Outline and holes, please, for the bare circuit board of a small four-rotor toy. All machine-placed parts go on its upper face; a foam pad is stuck underneath, round the middle.

Origin midway between the rotor axes, x toward the tail, mm. The rotor axes are at (±23, ±23), and the cover's inner wall comes as far as 19.3 from each. Stay within x -27 to 25 and y ±21. Screws of 1.4 dia go through at (0, ±18), (-18, 0) and (14.8, 0), into posts 2.8 across. Pegs of 0.9 dia stand at (0, ±14.8). The battery socket has 0.5 pins at (19.5, ±1), and a 0.5 aerial wire is soldered at (-14.4, -2.2). Pairs of 0.5 motor leads rise past the board at (±7.2, ±11).

Plugging the battery puts 12 N up or down on the socket. We build 200,000 a year.

The room between the rotors is a cross, so the board is one too. Four scallops of 19.6 mm radius keep it 0.3 mm or more off the cover. It runs from x -24.5 to 21.4, with 1 mm corners. A square notch in each scallop, starting at (6.2, 9.6), lets a motor's leads come up round the edge without threading them through a hole.

FR4, 0.8 mm thick, is etched and routed as usual. The plug's load decides whether that is enough: 12 N acts 4.7 mm behind the tail screw, where 8.8 mm of width is left beside the hole. The stress is 56 N mm / 0.94 mm³ = 60 MPa, well within FR4.

Screw holes are 1.6 mm, with play, because the pegs locate the board in 1.1 mm holes. The socket's pins get 0.75 mm and the aerial 0.6 mm.

The part in CadQuery (millimetres):

```python
"""Flight board."""

import cadquery as cq

ARM = 23
WALL = 0.7  # of the moulded frame, behind the battery socket
TUB_REAR = 22.2
POST_AT = 18
REAR_POST_AT = 14.8  # the fourth screw, next to the battery socket, takes the plug's push and pull
POSTS = ((0, -POST_AT), (0, POST_AT), (-POST_AT, 0), (REAR_POST_AT, 0))
PEGS = ((0, -14.8), (0, 14.8))
PEG_HOLE = 1.1
SCREW_HOLE = 1.6
BOARD_T = 0.8
BOARD_SCALLOP, BOARD_NOSE, BOARD_TAIL, BOARD_HALF, BOARD_CORNER = 19.6, 24.5, 21.4, 20.4, 1
NOTCH_AT, NOTCH_CORNER = (6.2, 9.6), 0.6  # where each motor's leads come up round the board's edge
AERIAL_AT = (-14.4, -2.2)
AERIAL_HOLE = 0.6
PH_PITCH = 2
PH_BODY = (5.9, 4.5, 6)
PH_PIN_OFF = 0.55
PH_HOLE = 0.75
POCKET_PLAY = 0.3
POCKET_D = PH_BODY[1] + 2 * POCKET_PLAY
PH_X = TUB_REAR - WALL - POCKET_D / 2
SUPPLY_PINS = [(PH_X + PH_PIN_OFF, side * PH_PITCH / 2) for side in (-1, 1)]  # plus, minus


def board_blank():
    scallops = (
        cq.Workplane("XY")
        .rarray(2 * ARM, 2 * ARM, 2, 2)
        .circle(BOARD_SCALLOP)
        .extrude(BOARD_T)
    )
    notches = (
        cq.Workplane("XY")
        .rarray(2 * NOTCH_AT[0] + ARM, 2 * NOTCH_AT[1] + ARM, 2, 2)
        .rect(ARM, ARM)
        .extrude(BOARD_T)
        .edges("|Z")
        .fillet(NOTCH_CORNER)
    )
    return (
        cq.Workplane("XY")
        .center((BOARD_TAIL - BOARD_NOSE) / 2, 0)
        .rect(BOARD_NOSE + BOARD_TAIL, 2 * BOARD_HALF)
        .extrude(BOARD_T)
        .cut(scallops)
        .edges("|Z")
        .fillet(BOARD_CORNER)
        .cut(notches)
    )


board = (
    board_blank()
    .faces(">Z")
    .workplane(origin=(0, 0, 0))
    .pushPoints(POSTS)
    .hole(SCREW_HOLE)
    .pushPoints(PEGS)
    .hole(PEG_HOLE)
    .pushPoints(SUPPLY_PINS)
    .hole(PH_HOLE)
    .pushPoints([AERIAL_AT])
    .hole(AERIAL_HOLE)
)

result = board
```
